A rotary table's worm runs in an eccentric sleeve. Turning the sleeve a quarter turn by hand lifts the worm out of mesh. The collar on its end is the handgrip and also the fixed mark for the dial. Distances are from the housing's face toward the crank; directions are as seen from the crank.

- Sleeve: 61.96 mm outside, ending at 28 mm. Its axis lies 3.5 mm left of and 3.5 mm above the worm's. An M10 thread enters its top at 17 mm.
- Dial: starts at 28.3 mm, 138 mm across, centred on the worm, with a line every 2 degrees for one minute. Read it to 10 seconds from above.
- Stay: an 18 mm wide bar seated 64 mm below the worm's axis, with an M5 screw at 16 mm. It holds the index plate against 10.6 Nm.
- Coolant and oily hands.
- 120 a year.

The collar sits on one axis and is read on another. I turn the outside about the worm's axis, at the dial's 138 mm, so that the two scales meet edge to edge. The 62 mm bore is then cut 3.5 mm left and 3.5 mm up to fit the sleeve.

C45 bar suits turning and holds the threads; blackening keeps an oil film on it. The rim is knurled for wet hands.

Thirteen vernier lines stand at the top, 1.67 degrees apart. That is five sixths of a dial division, so each step reads a sixth of a minute, 10 seconds, either way from zero.

An M10 screw goes down through the rim into the sleeve, its head in a counterbore 7 mm deep. Opposite, an 18.08 mm slot takes the stay. Its sides carry 10.6 Nm / 0.066 m = 160 N, so the M5 screw only clamps.

The M10 screw's cheese head is 6 mm high, so in a counterbore 5 mm deep it would stand 1 to 2 mm out of the grip; 7 mm sinks it. That leaves 27.5 mm of collar under the head, and a 40 mm screw would run to the very end of the sleeve's 12.5 mm thread. So the screw must be 35 mm long, which still has 7.5 mm in the thread.

Towards the housing only an 84 mm hub comes close, at 0.1 mm. The knurled rim turns 4 mm clear.

CAD program (build123d, mm):

```python
"""Sleeve collar. z runs along the worm's axis toward the crank, with the housing's face at z = 228; seen from the crank, x points right and y up."""

from math import cos, degrees, radians, sin, tan
from build123d import *

BACK = (0, 1, 0)
FRONT = (0, -1, 0)
STANDING = (Align.CENTER, Align.CENTER, Align.MIN)
PITCH = {3: 0.5, 5: 0.8, 6: 1, 8: 1.25, 10: 1.5, 12: 1.75, 16: 2, 20: 2.5}  # ISO 261, coarse
PLAY = 0.04


class Holes:
    """Like holes: mouths, direction, size and depth; fit is drill, ream or tap; sink is a counterbore, cone a countersink."""
    def __init__(self, name, places, along, d, depth, fit="drill", through=False, sink=(), cone=0, fine=0):
        self.name, self.places, self.along, self.d, self.depth = name, places, along, d, depth
        self.fit, self.through, self.sink, self.cone = fit, through, sink, cone
        self.pitch = fine or PITCH.get(d, 0)


def polar(r, angle, *z):
    return (r * cos(radians(angle)), r * sin(radians(angle)), *z)


def stepped(z, *steps, edge=0.5):
    """A turned outside as (r, z), from z through steps of (diameter, end); corners that face an end are chamfered."""
    points = []
    for k, (d, end) in enumerate(steps):
        r = d / 2
        points += [(r - edge, z), (r, z + edge)] if all(d > s[0] for s in steps[:k]) else [(r, z)]
        points += [(r, end - edge), (r - edge, end)] if all(d > s[0] for s in steps[k + 1:]) else [(r, end)]
        z = end
    return points


def bored(z, *steps, edge=0.5):
    """A turned bore as (r, z), from z through steps of (diameter, end), with chamfered mouths."""
    points = []
    for d, end in steps:
        points += [(d / 2, z), (d / 2, end)]
        z = end
    (r0, z0), (r1, z1) = points[0], points[-1]
    return [(r0 + edge, z0), (r0, z0 + edge), *points[1:-1], (r1, z1 - edge), (r1 + edge, z1)] if edge else points


THROW = 3.5
LINE_DEPTH, LINE_ANGLE = 0.15, 60  # the vernier's fine lines: depth, and angle of the vee
SLEEVE_D = 62
SLEEVE_END = 256
BOSS_Y = 228
COLLAR_SCREW_Y, COLLAR_SCREW_SEAT = 245, 62  # deep enough to sink the screw's 6 mm head in the grip
DIAL_D = 138
DIAL_TICKS = 180
PLATE_Y = 295
STAY_FLAT = 64
STAY_W = 18
STAY_SCREW_YS = (244, 284.6)
SLEEVE_COLLAR = stepped(BOSS_Y + 0.1, (84, BOSS_Y + 4), (DIAL_D, SLEEVE_END))  # its knurl is drawn plain
SLEEVE_COLLAR_BORE = bored(BOSS_Y + 0.1, (SLEEVE_D, SLEEVE_END), edge=0)
COLLAR_HOLES = [Holes("Collar screw", [(-THROW, DIAL_D / 2, COLLAR_SCREW_Y)], FRONT, 10.5, 36, through=True, sink=(17, DIAL_D / 2 - COLLAR_SCREW_SEAT)),
                Holes("Stay screw", [(0, -STAY_FLAT, STAY_SCREW_YS[0])], BACK, 5, 12, "tap")]


def turn(outside, bore=None):
    """Revolves an outside and its bore about z."""
    inner = bore or [(0, outside[0][1]), (0, outside[-1][1])]
    with BuildSketch(Plane.XZ, mode=Mode.PRIVATE) as section:
        Polygon(*outside, *inner[::-1], align=None)
    revolve(section.sketch, Axis.Z)


def turned(outside, bore=None, *holes):
    with BuildPart() as piece:
        turn(outside, bore)
        drill(*holes)
    return piece.part


def drill(*groups):
    for h in groups:
        with Locations(*[Plane(p, z_dir=h.along) for p in h.places]):
            Cylinder(h.d / 2, h.depth, align=STANDING, mode=Mode.SUBTRACT)
            if h.fit == "tap" and not h.through:
                Cylinder((h.d - h.pitch) / 2, h.depth + 3 * h.pitch, align=STANDING, mode=Mode.SUBTRACT)
            if h.sink:
                Cylinder(h.sink[0] / 2, h.sink[1], align=STANDING, mode=Mode.SUBTRACT)
            if h.cone:
                Cone(h.cone / 2, 0, h.cone / 2, align=STANDING, mode=Mode.SUBTRACT)


def block(low, high, mode=Mode.SUBTRACT):
    with Locations(low):
        Box(*(b - a for a, b in zip(low, high)), align=Align.MIN, mode=mode)


def vee(r, angle):
    """Section of a fine line on a rim."""
    half = degrees(2 * LINE_DEPTH * tan(radians(LINE_ANGLE / 2)) / r)
    return [polar(r - LINE_DEPTH, angle), polar(r + LINE_DEPTH, angle - half), polar(r + LINE_DEPTH, angle + half)]


def scribe(r, z, marks):
    """Fine lines on a rim of radius r, from z along the axis."""
    add([Solid.extrude(Pos(Z=z) * Face(Wire.make_polygon(vee(r, angle))), (0, 0, length)) for angle, length in marks], mode=Mode.SUBTRACT)


COLLAR_MARKS = [(90 + k * 360 / DIAL_TICKS * 5 / 6, -2 if k % 3 else -2.4) for k in range(-6, 7)]  # vernier of the dial: 10 seconds, either way


def stay_slot():
    block((-STAY_W / 2 - PLAY, -DIAL_D, BOSS_Y), (STAY_W / 2 + PLAY, -STAY_FLAT, PLATE_Y))


with BuildPart() as collar:
    turn(SLEEVE_COLLAR)
    with Locations((-THROW, THROW)):
        add(turned(SLEEVE_COLLAR_BORE), mode=Mode.SUBTRACT)
    stay_slot()
    drill(*COLLAR_HOLES)
    scribe(DIAL_D / 2, SLEEVE_END, COLLAR_MARKS)

result = collar.part
```
